A welding robot's forearm turns in this piece, which itself tilts on the lower arm; weight here loads the shoulder. From the elbow axis (+y rear, z up), two 25 x 47 x 15 mm taper roller bearings have their cups' backs at x = ±57, with 30 x 40 mm seals inboard. The lower arm's head, 101 mm wide and 41 mm in radius, swings between them. The forearm's axis lies at z = 120. Its bearings are 100 mm outside at y = -169 to -159 and 78 mm outside at y = -9 to 1, with a 110 x 12 mm seal in front. Behind them come a 120 mm gear, two belt planes that the fitter must reach, and a 184 mm motor plate at y = 68. The gear's case is screwed on at y = 1, where a 30 x 8 mm bush at x = -47, z = 164 holds the front bearing of the gear's pinion. Under the nose, at y = -150, z = 47, a 40 x 15 mm buffer with an M8 stud meets a rib on the lower arm when the two arms fold 70.5° from square. A rod pushes a 30 mm cross pin at y = 170, z = 0 with up to 16.4 kN. The user may add 18 kg. 400 a year.

Low weight and a hollow shape point to A356, sand-cast on its side with one core through the drum and between the ears. The drum is 184 mm across with a 6 mm wall. It is cut flat at z = 47, which leaves 6 mm above the lower arm's head.

Two ears start at x = ±52, 1.5 mm from that head, and run back to the cross pin. They are 20 mm thick, with bosses at the bores. The pin bears on 22 mm in each, so 16,400 / (2 × 22 × 30) = 12 MPa. The forearm's bearing seats are 160 mm apart, centre to centre.

A 78 x 28 mm window below and a 22 mm hole near the top, 28° from the vertical, let the fitter seat the belts and check their tension. Cast pads on top and sides take the user's equipment; the front ones are cored out to avoid thick metal. Nothing could be bolted to plain pads, so each side pad has an M6 hole in its middle, 9 mm deep in the rear ones, which leaves 2.5 mm of wall under the drill's point. The draft makes the top pad 0.5 mm higher in the middle than at its sides, and equipment would rock on it. It is therefore skimmed at z = 192.5, which gives a flat of 38 x 52 mm, and has four M6 holes at x = ±12, y = -115 and -85. Over the cores the holes go right through, so the arm's designer is asked for six M6 x 8 screws to shut those not in use, or dust and spatter get in behind the front seal. A 30 x 13 mm slot in each ear takes a sling.

The part in build123d (millimetres):

```python
"""Elbow housing."""

import math
from collections import defaultdict
from build123d import *

LOWER_ARM = 600
ELBOW_RISE = 120
CRANK = 170  # short side of the parallelogram
GRIP = 0.02
DRAFT = 1.5
PITCH = {3: 0.5, 4: 0.7, 5: 0.8, 6: 1, 8: 1.25, 10: 1.5, 12: 1.75, 16: 2, 20: 2.5}
ACCESS_D = 22
PINION_Z = 12
LAY_BEARING = (15, 35, 11)
MAIN_BEARING = (90, 125, 23)
SEAL = (90, 110, 12)
ARM_RIB_Y = -80
ARM_RIB_Z = 474
FOLD, FOLD_BUFFER = 70.5, (40, 15)  # the buffers touch when lower arm and forearm are folded this far from square, either way
ROD_BEARING = (25, 47, 30)  # NNF 5005: 16.4 kN at peak torque with the linkage folded
NOSE, DRUM_END, DRUM_R, DRUM_FLAT, DRUM_WALL, DRUM_FLOOR = -182, 68, 92, 47, 6, 1
HOUSING_ROWS = [(59.5, NOSE), (62, -150), (77, -42), (DRUM_R, -6), (DRUM_R, DRUM_END)]  # radius, y
EAR_X, EAR_FACE, TAIL_FACE, TAIL_BORE = (52, 72), 78, 74, 30
SLING_AT, SLING_D, SLING_L = (88, 24), 13, 30  # a slot in each ear, to sling the upper arm: y, z
SIDE_PADS, TOP_PAD = [(69, -128, 132), (81, -50, 140), (81, -50, 112)], (25, -132, 193)  # for the user's equipment: x, y, z; half width, front, top
TOP_FACE, TOP_SCREWS = (-76, 192.5), [(x, y) for x in (-12, 12) for y in (-115, -85)]  # the top pad is skimmed back to this y, at this z
ELBOW_BEARING, ELBOW_CUP = (25, 47, 15), 57  # 32005
EAR_SEAL = (30, 40, 4)
FRONT_BEARING, FRONT_SEAT, REAR_BEARING = (80, 100, 10), -159, (60, 78, 10)
ROLL_M = 0.8
ROLL_Z = 148
ROLL_CASE_HALF = 65.5
BUSH_D, BUSH_L, BUSH_THROW = 30, 8, 0.1  # the pinion's front bearing sits in an eccentric bush, which is turned to set the mesh
ROLL_SPAN = 46.58
ROLL_MOTOR_Z = 42
WINDOW_Y = 45
WINDOW_W = 78
WINDOW_L = 28
LID_SCREWS, SIGHT_ANGLE = [(-46, WINDOW_Y), (46, WINDOW_Y)], 118
TILT_BEARING = (35, 47, 7)
MAIN_BORE, LAY_BORE, ROD_BORE, ELBOW_BORE = (size[1] - GRIP for size in (MAIN_BEARING, LAY_BEARING, ROD_BEARING, ELBOW_BEARING))
FRONT_BORE, REAR_BORE, TILT_BORE = (size[1] - GRIP for size in (FRONT_BEARING, REAR_BEARING, TILT_BEARING))


def polar(radius, degrees, about=(0, 0)):
    return about[0] + radius * math.cos(math.radians(degrees)), about[1] + radius * math.sin(math.radians(degrees))


def circle_of(diameter, count, first=0, about=(0, 0)):
    return [polar(diameter / 2, first + 360 * k / count, about) for k in range(count)]


ROLL_LAY = ROLL_M * (ROLL_Z + PINION_Z) / 2
ROLL_ANGLE = 90 + math.degrees(math.acos((ROLL_LAY**2 + ROLL_MOTOR_Z**2 - ROLL_SPAN**2) / (2 * ROLL_LAY * ROLL_MOTOR_Z)))
ROLL_AT = polar(ROLL_LAY, ROLL_ANGLE)
BUSH_AT = polar(BUSH_THROW, ROLL_ANGLE + 90, ROLL_AT)
CASE_SCREWS, CASE_DOWELS = ([polar(67, a) for a in angles] for angles in ((60, 119, 180, 240, 300), (0, 156)))
PLATE_SCREWS = [polar(DRUM_R - 8, a) for a in (12, 90, 168, 228, 312)]
PLATE_DOWELS = [polar(DRUM_R - 8, a) for a in (45, 195)]
X, Y, Z = Vector(1, 0, 0), Vector(0, 1, 0), Vector(0, 0, 1)
UP = (Align.CENTER, Align.CENTER, Align.MIN)
DOWN = (Align.CENTER, Align.CENTER, Align.MAX)


def on(origin, z_dir=Z, x_dir=None):
    """A place with its z axis along z_dir."""
    return Location(Plane(origin, x_dir or (Y if abs(Vector(z_dir).X) > 0.99 else X), z_dir))


def bore(places, d, depth):
    """Flat-bottomed holes, down from each place."""
    with Locations(*places):
        Cylinder(d / 2, depth, align=DOWN, mode=Mode.SUBTRACT)


def seat(places, d, height):
    """Counterbores and spot faces, up from each place."""
    with Locations(*places):
        Cylinder(d / 2, height, align=UP, mode=Mode.SUBTRACT)


def lead_in(places, d, size=0.6):
    """45 degree chamfers on the mouths of bores."""
    with Locations(*places):
        Cone(d / 2, d / 2 + size, size, align=DOWN, mode=Mode.SUBTRACT)


def blind(places, d, depth, pilot, beyond):
    """Holes of full size to depth; the pilot drill goes on and ends in its point."""
    end = depth + beyond
    points = [(0, 0), (d / 2, 0), (d / 2, -depth), (pilot / 2, -depth), (pilot / 2, -end), (0, -end - pilot / 2 * math.tan(math.radians(20)))]
    hole = Solid.revolve(Plane.XZ * Face(Wire.make_polygon(points)), 360, Axis.Z)
    with Locations(*places):
        add(hole, mode=Mode.SUBTRACT)


def tapped(places, d, depth):
    blind(places, d, depth, d - PITCH[d], 2 * PITCH[d])


def reamed(places, d, depth):
    blind(places, d, depth, round(d, 1) - 0.2, 1)


def at_height(points, z, frame=Location()):
    return [frame * Pos(x, y, z) for x, y in points]


def rounded(points, radius):
    """A polygon with round corners that faces +z; radius may be a list, one for each corner."""
    radii = radius if isinstance(radius, list) else [radius] * len(points)
    if sum(a[0] * b[1] - a[1] * b[0] for a, b in zip(points, points[1:] + points[:1])) < 0:
        points, radii = points[::-1], radii[::-1]
    with BuildSketch() as outline:
        Polygon(*points, align=None)
        for point, r in zip(points, radii):
            if r:
                fillet(outline.vertices().sort_by_distance((*point, 0))[0], r)
    return outline.sketch.face()


def slab(x0, x1, y0, y1, radius):
    return rounded([(x0, y0), (x1, y0), (x1, y1), (x0, y1)], radius)


def blend(body, radius, *near):
    """Fillets the run of inside corners that passes nearest to each point."""
    sides = defaultdict(list)
    for face in body.faces():
        for edge in face.edges():
            if edge.length > 0.01:
                sides[edge].append(face.normal_at(edge @ 0.5))
    corners = ShapeList(e for e, n in sides.items() if n[0].dot(n[-1]) < 0.95 and n[0].cross(n[1]).dot(e % 0.5) < 0)
    run = [corners.sort_by_distance(spot)[0] for spot in near]
    for edge in run:
        run += [other for other in corners if other not in run and set(other.vertices()) & set(edge.vertices())]
    fillet(run, radius)


NOSE_BUFFER = Rot(-FOLD, 0, 0) * on((0, ARM_RIB_Y - FOLD_BUFFER[1], ARM_RIB_Z - LOWER_ARM), Y)  # on the elbow housing, where it meets the stop rib


def ring_at(y, radius):
    return Face(Wire.make_circle(radius, Plane((0, y, ELBOW_RISE), -Z, Y)))


AXIS_4 = on((0, 0, ELBOW_RISE), Y)  # z to the rear along the forearm; its y points down
ALONG_4 = Plane((0, 0, ELBOW_RISE), -Z, X)  # for half sections about that axis
WINDOW = Pos(0, WINDOW_Y, DRUM_FLAT) * slab(-WINDOW_W / 2, WINDOW_W / 2, -WINDOW_L / 2, WINDOW_L / 2, 11)
SIGHT_HOLE = Pos(0, 52, ELBOW_RISE) * Rot(0, 90 - SIGHT_ANGLE, 0) * Pos(0, 0, DRUM_R)
SLING_SLOT = Plane.YZ * Pos(SLING_AT) * SlotOverall(SLING_L, SLING_D).face()


def across(points, y):
    """Places in the upper arm that face the rear, from x and z about the forearm's axis."""
    return [AXIS_4 * Pos(x, -z, y) for x, z in points]


def roll_case_outline(y):
    """A hexagon with round corners, one of them drawn out round the pinion; it faces forward."""
    corners = circle_of(2 * ROLL_CASE_HALF / math.cos(math.pi / 6), 6)
    corners[2] = (-60, ROLL_CASE_HALF)
    return Pos(0, y, ELBOW_RISE) * (Plane.XZ * rounded(corners, 20))


def elbow_housing_skin(stock=0):
    with BuildPart() as pad:
        extrude(Plane.YZ * slab(TOP_PAD[1], -10, ELBOW_RISE + 40, TOP_PAD[2] + stock, 6), TOP_PAD[0], both=True, taper=DRAFT)
        left, *_, right = pad.edges().group_by(Axis.X)
        fillet(left + right, 4)
    with BuildPart() as skin:
        outline = [(0, NOSE - stock), (HOUSING_ROWS[0][0], NOSE - stock), *HOUSING_ROWS[1:-1], (DRUM_R, DRUM_END + stock), (0, DRUM_END + stock)]
        revolve(ALONG_4 * rounded(outline, [0, 0, 200, 90, 40, 0, 0]), Axis(ALONG_4.origin, Y))
        split(bisect_by=Plane.XY.offset(DRUM_FLAT))
        ear = rounded([(-142, 108), (-26, -50), (CRANK + 28, -26), (CRANK + 28, 28), (62, 42), (62, 108)], [6, 46, 26, 26, 4, 4])
        for side in (1, -1):
            extrude(Plane.YZ.offset(side * EAR_X[0]) * ear, EAR_X[1] - EAR_X[0], dir=X * side, taper=3)
            for y, radius, face in ((0, 33, EAR_FACE), (CRANK, 21, TAIL_FACE)):
                with Locations(on((side * (EAR_X[1] - 2), y, 0), X * side)):
                    Cone(radius + 2, radius, face + stock + 2 - EAR_X[1], align=UP)
            for x, y, z in SIDE_PADS:
                with Locations(on((side * 56, y, z), X * side)):
                    Cone(14, 10, x - 56, align=UP)
        add(pad.part)
        blend(skin, 3, *((side * EAR_FACE, y, z) for side in (1, -1) for y, z in ((0, -10), (CRANK, 0))))
        blend(skin, 2, *((side * x, y, z) for side in (1, -1) for x, y, z in SIDE_PADS))
        blend(skin, 2, (0, TOP_PAD[1], TOP_PAD[2]))
        with Locations(NOSE_BUFFER):
            Cylinder(FOLD_BUFFER[0] / 2 + 0.5, 26, align=DOWN)
    return skin.part


def elbow_housing_room(stock=0):
    with BuildPart() as room:
        extrude(ring_at(DRUM_FLOOR - 1, DRUM_R - DRUM_WALL), DRUM_END + stock + 1 - DRUM_FLOOR)
        extrude(roll_case_outline(DRUM_FLOOR + stock), 1 + stock, mode=Mode.SUBTRACT)  # pad for the roll gear's case
        split(bisect_by=Plane.XY.offset(DRUM_FLAT + DRUM_WALL))
        seat(across(PLATE_SCREWS + PLATE_DOWELS, 0), 14, 80)
        revolve(ALONG_4 * rounded([(0, -152), (55, -152), (67, -64), (67, -14), (0, -14)], [0, 4, 60, 6, 0]), Axis(ALONG_4.origin, Y))
        for y0, y1, d in ((NOSE - stock, -150, 93), (-20, 5, 72)):
            extrude(ring_at(y0, d / 2 - stock), y1 - y0)
        extrude(WINDOW, DRUM_WALL)
        # the front pads are cored out from inside
        extrude(Plane.YZ * slab(TOP_PAD[1] + DRUM_WALL, -40, ELBOW_RISE + 40, TOP_PAD[2] - DRUM_WALL, 3), TOP_PAD[0] - DRUM_WALL, both=True, taper=DRAFT)
        x, y, z = SIDE_PADS[0]
        with Locations(*(on((side * (x - DRUM_WALL), y, z), X * side) for side in (1, -1))):
            Cone(11, 6, 10, align=DOWN)
    return room.part


with BuildPart() as housing:
    add(elbow_housing_skin())
    add(elbow_housing_room(), mode=Mode.SUBTRACT)
    seat(across([(0, 0)], NOSE), SEAL[1], SEAL[2])
    seat(across([(0, 0)], NOSE), FRONT_BORE, FRONT_SEAT - NOSE)
    bore(across([(0, 0)], DRUM_FLOOR), REAR_BORE, REAR_BEARING[2])
    bore(across([BUSH_AT], DRUM_FLOOR), BUSH_D, BUSH_L)
    tapped(across(CASE_SCREWS, DRUM_FLOOR), 4, 11.5)
    reamed(across(CASE_DOWELS, DRUM_FLOOR), 6, 6)
    for mouths, d in (([on((0, NOSE, ELBOW_RISE), -Y)], SEAL[1]), (across([(0, 0)], DRUM_FLOOR), REAR_BORE), (across([BUSH_AT], DRUM_FLOOR), BUSH_D)):
        lead_in(mouths, d)
    tapped(across(PLATE_SCREWS, DRUM_END), 5, 16)
    reamed(across(PLATE_DOWELS, DRUM_END), 6, 6.5)
    seat(at_height(LID_SCREWS, DRUM_FLAT), 4, DRUM_WALL + 4)
    bore([SIGHT_HOLE], ACCESS_D, DRUM_WALL + 2)
    tapped([NOSE_BUFFER], 8, 12)
    with Locations((0, *TOP_FACE)):  # takes the draft's crown off the top pad
        Box(2 * TOP_PAD[0], 60, 10, align=(Align.CENTER, Align.MAX, Align.MIN), mode=Mode.SUBTRACT)
    # for the user's equipment; over the cores these go right through
    tapped(at_height(TOP_SCREWS, TOP_FACE[1]), 6, 9)
    tapped([on((side * x, y, z), X * side) for side in (1, -1) for x, y, z in SIDE_PADS], 6, 9)
    for side in (1, -1):
        bore([on((side * EAR_FACE, 0, 0), X * side)], EAR_SEAL[1], EAR_FACE - EAR_X[0])
        bore([on((side * EAR_FACE, 0, 0), X * side)], ELBOW_BORE, EAR_FACE - ELBOW_CUP)
        lead_in([on((side * EAR_FACE, 0, 0), X * side)], ELBOW_BORE)
        bore([on((side * TAIL_FACE, CRANK, 0), X * side)], TAIL_BORE, TAIL_FACE - EAR_X[0])
    extrude(SLING_SLOT, EAR_X[1], both=True, mode=Mode.SUBTRACT)

result = housing.part
```
